This cover closes the cylinder of a pneumatic gripper and lies against the robot's plate. Heights count from the housing's rear face toward the robot.

- Cylinder: 40 mm bore, 8 bar; counted to the gasket's outside, up to 1.3 kN on the cover.
- Piston: must stop with its back at −1.5. Its 18 mm hub then reaches +3.2.
- Fixed tube on the axis, 9.92 mm outside, ending at 5.9; to be sealed.
- Gasket: 1 ± 0.1 mm rubber, a ring of 40.2 to 46.2 mm with a 26 mm wide tab out to the rim.
- Housing: M3 threads at radius 27.5, 22° either side of each jaw direction; a 3 mm pin, 3.5 proud, at the same radius.
- Air: two 2 mm passages at radius 24.5, open to the plate and able to take M3 blanking screws. One also feeds the cylinder.
- Passing through at the rim: three M5 screws at radius 28.5, two 4 mm dowels at 27.5, two switch leads.
- Outside diameter 64 mm. Keep it light.

The cover must be light, flat and tight at 8 bar. I turn it from 7075 bar, mill both sides and hard anodise it.

It is 6 mm thick, so the tube ends 0.1 mm below the plate. A spigot of 39.9 mm centres it in the cylinder, and at 1.5 mm long it is also the piston's stop. A pocket of 19 mm, 3.4 deep, clears the piston's hub by 0.2 mm and leaves 2.6 mm of metal for the tube's O-ring groove.

The gasket lies in a seat 0.78 mm deep. The cover lands on metal and squeezes the rubber 22 percent. The seat is wider than the gasket, and a shallow groove beside the spigot takes rubber that spreads inward.

Screw heads sink 3.3 mm, so nothing stands above the mounting face. A channel 2.5 mm wide leads the opening air from its inlet into the cylinder.

CAD program (FreeCAD, mm):

```python
"""Rear cover."""

import math
import FreeCAD as App
import Part
from FreeCAD import Vector

M3 = (3, 0.5)
edge_break = 0.3
coated_play = 0.1  # between two hard-anodised pieces; their coats take half of it
jaw_angles = (330, 90, 210)
mount_angles = (270, 30, 150)
bracket_angles = (330, 210)
port_side = 270
jaw_stroke = 3
hook_angle = 30  # from the axis
hook_tan = math.tan(math.radians(hook_angle))
piston_stroke = jaw_stroke / hook_tan
body_d, body_h = 64, 28.5
body_r = body_d / 2
well_h = 12.6
wall_t = 3.7
cylinder_d = 40
floor_z = well_h + wall_t
narrow_groove = 1.3
mount_r = 28.5
locator_r = 27.5
locator_angles = (12, 168)
port_spread = 18
close_port, open_port = (port_side - port_spread, 14.8), (port_side + port_spread, 22.8)  # angle, height from the housing's front face
passage_r = 24.5
piston_t = 5
floor_gap = 0.5  # from the cylinder's floor to the piston at its front stop; lets air under it
cover_t = 6
notch_w = 6.2
spigot_d, spigot_bore = cylinder_d - coated_play, 35
spigot_h = body_h - floor_z - floor_gap - piston_stroke - piston_t
hub_room_d, hub_room_h = 19, 3.4
tube_bore, tube_groove_d = 10, 11.5
tube_seal_z = (hub_room_h + cover_t) / 2
channel_w, channel_h, channel_end_r = 2.5, 2.7, 16
rear_port_thread = 3
cover_screw_r = 27.5
cover_screw_spread = 22
cover_screw_angles = [a + way * cover_screw_spread for a in jaw_angles for way in (-1, 1)]
cover_screw_hole, cover_screw_seat_d, cover_screw_seat_h = 3.4, 6, 3.3
dowel_angle = 90
dowel_hole, dowel_hole_h, locator_clear = 3.1, 4, 4.5
gasket_tab_w = 26
gasket_seat_h = 0.78  # the cover lands on the housing and squeezes it 22%: 13% the thinnest sheet, 29% the thickest
gasket_d = 46.2
gasket_fillet = 2.5
ring_room, tab_room = 1.5, 0.7  # the ring fills 83% of its seat, the thickest sheet 91%; the tab also spreads toward the rim
spill_w, spill_h, spill_spread = 1.5, 0.4, 40  # a groove along the spigot takes the rubber that the tab sheds inward
spill_r = (spigot_d + spill_w) / 2
switch_way_d, switch_way_r = 12, 35.6  # groove for the switch and its lead
Z = Vector(0, 0, 1)


def polar(r, angle, z=0):
    return Vector(r * math.cos(math.radians(angle)), r * math.sin(math.radians(angle)), z)


def groove(r, root_d, z, width):
    """The four corners of a seal groove, in rising order."""
    return [(r, z - width / 2), (root_d / 2, z - width / 2), (root_d / 2, z + width / 2), (r, z + width / 2)]


def section(points):
    """The half section of a turned piece."""
    corners = [Vector(x, 0, z) for x, z in points]
    return Part.Face(Part.makePolygon(corners + corners[:1]))


def face_of(curves):
    return Part.Face(Part.Wire([curve.toShape() for curve in curves]))


def tapped_hole(thread, length, depth, top):
    d, pitch = thread
    return [Part.makeCylinder(d / 2, length, top, -Z),
            Part.makeCylinder((d - pitch) / 2, depth, top, -Z)]


def radial_slot(r, end_r, width, angle):
    """A round-ended slot between two centres on one radius."""
    h = width / 2
    slot = face_of([
        Part.LineSegment(Vector(r, -h, 0), Vector(end_r, -h, 0)),
        Part.Arc(Vector(end_r, -h, 0), Vector(end_r + h, 0, 0), Vector(end_r, h, 0)),
        Part.LineSegment(Vector(end_r, h, 0), Vector(r, h, 0)),
        Part.Arc(Vector(r, h, 0), Vector(r - h, 0, 0), Vector(r, -h, 0))])
    return slot.rotated(Vector(), Z, angle)


def gasket_outline(round_ring=0, beside_tab=0):
    """A ring's outside, with the tab that lies round both air passages."""
    r = gasket_d / 2 + round_ring
    half_w = gasket_tab_w / 2 + beside_tab
    f = gasket_fillet - beside_tab
    centre = Vector(math.sqrt((r + f) ** 2 - (half_w + f) ** 2), half_w + f, 0)
    on_tab = centre - Vector(0, f, 0)
    on_ring = centre * (r / (r + f))
    middle = centre + ((on_tab + on_ring) * 0.5 - centre).normalize() * f
    corner = Vector(body_r + 1, half_w, 0)

    def opposite(p):
        return Vector(p.x, -p.y, 0)

    outline = face_of([
        Part.LineSegment(opposite(on_tab), opposite(corner)),
        Part.LineSegment(opposite(corner), corner),
        Part.LineSegment(corner, on_tab),
        Part.Arc(on_tab, middle, on_ring),
        Part.Arc(on_ring, Vector(-r, 0, 0), opposite(on_ring)),
        Part.Arc(opposite(on_ring), opposite(middle), opposite(on_tab))])
    return outline.rotated(Vector(), Z, port_side)


c = edge_break
cover = section([
    (spigot_bore / 2, -spigot_h), (spigot_d / 2 - c, -spigot_h), (spigot_d / 2, c - spigot_h), (spigot_d / 2, 0),
    (body_r - c, 0), (body_r, c), (body_r, cover_t - c), (body_r - c, cover_t), (tube_bore / 2 + c, cover_t), (tube_bore / 2, cover_t - c),
    *groove(tube_bore / 2, tube_groove_d, tube_seal_z, narrow_groove)[::-1], (tube_bore / 2, hub_room_h + c), (tube_bore / 2 + c, hub_room_h),
    (hub_room_d / 2, hub_room_h), (hub_room_d / 2, 0), (spigot_bore / 2, 0)]).revolve(Vector(), Z, 360)

# Gasket seat, open at the rim on the port side, and the spill groove behind the tab
seat = gasket_outline(ring_room, tab_room).extrude(Z * gasket_seat_h)
cover = cover.cut(seat.cut(Part.makeCylinder(spigot_d / 2, gasket_seat_h)))
start, end = port_side - spill_spread, port_side + spill_spread
inner_r, outer_r = spill_r - spill_w / 2, spill_r + spill_w / 2
spill = face_of([
    Part.Arc(polar(inner_r, start), polar(inner_r, port_side), polar(inner_r, end)),
    Part.Arc(polar(inner_r, end), polar(spill_r, end) + polar(spill_w / 2, end + 90), polar(outer_r, end)),
    Part.Arc(polar(outer_r, end), polar(outer_r, port_side), polar(outer_r, start)),
    Part.Arc(polar(outer_r, start), polar(spill_r, start) + polar(spill_w / 2, start - 90), polar(inner_r, start))])
cover = cover.cut(spill.extrude(Z * (gasket_seat_h + spill_h))).removeSplitter()

# Notches for mounting screws and switches
cuts = [radial_slot(mount_r, body_r + notch_w, notch_w, a).extrude(Z * cover_t) for a in mount_angles]
cuts += [Part.makeCylinder(switch_way_d / 2, cover_t, polar(switch_way_r, a)) for a in bracket_angles]

# Rear ports; a channel takes the opening air into the cylinder
for a, _ in (close_port, open_port):
    cuts += tapped_hole(M3, rear_port_thread, cover_t, polar(passage_r, a, cover_t))
channel = radial_slot(channel_end_r, passage_r, channel_w, open_port[0])
cuts.append(channel.translated(Z * channel_h).extrude(Z * (-channel_h - spigot_h)))

for a in cover_screw_angles:
    cuts.append(Part.makeCylinder(cover_screw_hole / 2, cover_t, polar(cover_screw_r, a)))
    cuts.append(Part.makeCylinder(cover_screw_seat_d / 2, cover_screw_seat_h, polar(cover_screw_r, a, cover_t), -Z))
cuts += [Part.makeCylinder(locator_clear / 2, cover_t, polar(locator_r, a)) for a in locator_angles]
dowel = polar(cover_screw_r, dowel_angle)
cuts.append(Part.makeCylinder(dowel_hole / 2, dowel_hole_h, dowel))
cuts.append(Part.makeCone(dowel_hole / 2 + c, dowel_hole / 2, c, dowel))

for tool in cuts:
    cover = cover.cut(tool)

result = cover.removeSplitter()
Part.show(result)
```
